Four of these carry a mower's deck from its lift arms, which makes 1,200 a year.

At the top, a 12 mm pin lies across the machine, 100 above the deck's upper face. It comes out of a flanged bush in the arm. From the flange's face outward there are 18 to the frame rail, and that space must also hold the pin's end with its clip. At the bottom is the deck, 3 mm steel sheet. At the rear pair the sheet starts to bend down 54 behind the pin.

Loads at the pin: 1,740 N up or down when the deck catches on one corner, and 320 N sideways when the machine crosses a 40 degree bank. The deck tilts relative to the arm as it rises. All four pins must go in without force after welding. Wet grass and vibration throughout.

The sideways load decides this piece, because it bends the plate about its foot: 320 N × 100 = 32 N m. A plate 6 thick and 100 wide at the foot has 100 × 6² / 6 = 600 mm³, so the stress is 53 MPa. The long foot also spreads the load over thin deck sheet, and it ends 4 before the rear bend.

Upward the moment fades, so the plate narrows to a radius of 15 round the pin. It is laser-cut from S235, tumbled, welded to the deck and coated with it.

The hole is 12.25. That little play lets four separately welded hangers accept their pins. The holes are plugged while the deck is coated, because 0.08 of powder all round would take 0.16 of the 0.25. The pin presses on it with 1,740 / (12 × 6) = 24 MPa, low enough for plain steel.

With 1 of side play beside the bush, the 6 mm plate leaves 11 to the rail for the clip and the pin's end.

CAD program (CadQuery, mm):

```python
"""Deck hanger, drawn lying flat: the pin's axis is z, y points up, and the deck's upper face is at y = -100."""

import math
import cadquery as cq

TUBE_H = 100
FRAME_TOP = 354
RAIL_Z = FRAME_TOP - TUBE_H / 2
ARM_BUSH = (12, 14, 9, 20)
CUT_HEIGHT = 160
BLADE_DROP = 44
DECK_Z = CUT_HEIGHT + BLADE_DROP
HANGER_T = 6
HANGER_W = 100


def rim(circle, angle):
    """The point at angle on a circle (u, v, radius)."""
    return (circle[0] + circle[2] * math.cos(angle), circle[1] + circle[2] * math.sin(angle))


height, half = RAIL_Z - DECK_Z, HANGER_W / 2
eye = (0, 0, 15)
left, right = (10 - half, -height, 10), (half - 10, -height, 10)

# The angle at which the straight right flank touches both of its circles
flank = math.atan2(right[1] - eye[1], right[0] - eye[0]) + math.acos((eye[2] - right[2]) / math.dist(eye[:2], right[:2]))

hanger = (
    cq.Workplane("XY")
    .moveTo(-half, -height)
    .lineTo(half, -height)
    .threePointArc(rim(right, flank / 2), rim(right, flank))
    .lineTo(*rim(eye, flank))
    .threePointArc((0, eye[2]), rim(eye, math.pi - flank))
    .lineTo(*rim(left, math.pi - flank))
    .threePointArc(rim(left, math.pi - flank / 2), (-half, -height))
    .close()
    .extrude(HANGER_T)
    .faces(">Z")
    .workplane(origin=(0, 0, 0))
    .hole(ARM_BUSH[0] + 0.25)
)

result = hanger
```
